Inside a toy puppy's stuffed plush tail, a stiff core gives the tail its upward curve and makes it follow a sideways wag of 11° each way. The core is carried only by a coil spring, 5.8 mm outside and 4.0 mm inside, which rises backward at 30° from the horizontal and ends at the datum point. From there the plush sleeve climbs almost straight up, about 28 mm thick, with its middle 3 mm behind the datum at 12 mm height and 4 mm behind it at 30 mm, and its closed tip 46 mm up. A child who bends the tail right over puts 0.07 N m through the spring. Make 200,000 a year; the core must not be felt as a sharp end.

A flat curved bar is enough, because the stuffing gives the tail its roundness. PP bends rather than snaps when the tail is grabbed, and the piece parts in its middle plane with a plain two-part mould.

The bar is 4.4 mm wide and 3 mm thick, and curves from the spring's end up to a point 33 mm above the datum. Its rounded end is only 3.7 mm wide where it leaves the stub's collar. Bent sideways by 70 N mm, it sees 70 / (3.7 × 3² / 6) = 13 MPa there, well within PP.

A round stub, 4.1 mm across and 3.6 mm long, twists into the 4.0 mm spring and grips by 0.1 mm. A 5.8 mm collar stops the last coil. The stub's end is coned so that it starts easily.

At the top the bar ends in a 9 mm disc, which spreads the pressure and leaves some 9 mm of stuffing below the tip of the sleeve.

CAD program (FreeCAD, mm):

```python
"""Tail core. X points back, Y up and Z to the left; the datum, the spring's end, lies at (70.4, 84.3, 0)."""

import math
import FreeCAD as App
import Part
from FreeCAD import Vector


def polar(origin, length, angle):
    return origin + Vector(length * math.cos(math.radians(angle)), length * math.sin(math.radians(angle)), 0)


TAIL_PIVOT = Vector(44, 67, 0)
TAIL_TILT = 30
TAIL_ROOT = polar(TAIL_PIVOT, 1.8, TAIL_TILT + 90)
TAIL_STEM_L = 14.5
TAIL_SPRING, TAIL_SPRING_L, TAIL_STUB_L = (5.8, 0.9, 13, 17), 17, 3.6  # it only bends; laid right over, it passes on 0.07 N m
TAIL_STUB_D = TAIL_SPRING[0] - 2 * TAIL_SPRING[1] + 0.1
TAIL_ARC, TAIL_ROD_W, TAIL_T, TAIL_KNOB_D = (polar(TAIL_ROOT, TAIL_STEM_L + TAIL_SPRING_L + 2.4, TAIL_TILT), Vector(77.5, 99, 0), Vector(73, 117, 0)), 4.4, 3, 9


def rod(start, angle, d, length):
    """A round bar that lies in the XY plane."""
    return Part.makeCylinder(d / 2, length, start, polar(Vector(), 1, angle))


def tail_stub(at, angle):
    """A collar, and ahead of it the stub that the tail's spring is twisted onto."""
    tip = Part.makeCone(TAIL_STUB_D / 2, TAIL_STUB_D / 2 - 0.4, 0.4, polar(at, TAIL_STUB_L - 0.4, angle), polar(Vector(), 1, angle))
    return [rod(at, angle + 180, TAIL_SPRING[0], 1.2), rod(at, angle, TAIL_STUB_D, TAIL_STUB_L - 0.4), tip]


def curved_rod():
    """The flat, curved bar: round at the spring, square at the end that the knob covers."""
    centre = Part.Circle(*TAIL_ARC).Center
    outer = [p + (p - centre).normalize() * (TAIL_ROD_W / 2) for p in TAIL_ARC]
    inner = [p - (p - centre).normalize() * (TAIL_ROD_W / 2) for p in TAIL_ARC]
    along = Vector(0, 0, 1).cross(TAIL_ARC[0] - centre).normalize()
    round_end = TAIL_ARC[0] - along * (TAIL_ROD_W / 2)
    outline = Part.Wire([
        Part.Arc(*outer).toShape(),
        Part.LineSegment(outer[2], inner[2]).toShape(),
        Part.Arc(inner[2], inner[1], inner[0]).toShape(),
        Part.Arc(inner[0], round_end, outer[0]).toShape(),
    ])
    outline.translate(Vector(0, 0, -TAIL_T / 2))
    return Part.Face(outline).extrude(Vector(0, 0, TAIL_T))


knob = Part.makeCylinder(TAIL_KNOB_D / 2, TAIL_T, TAIL_ARC[2] - Vector(0, 0, TAIL_T / 2))
core = curved_rod().fuse(knob).removeSplitter()
core = core.multiFuse(tail_stub(polar(TAIL_ROOT, TAIL_STEM_L + TAIL_SPRING_L, TAIL_TILT), TAIL_TILT + 180)).removeSplitter()

result = core
Part.show(result)
```
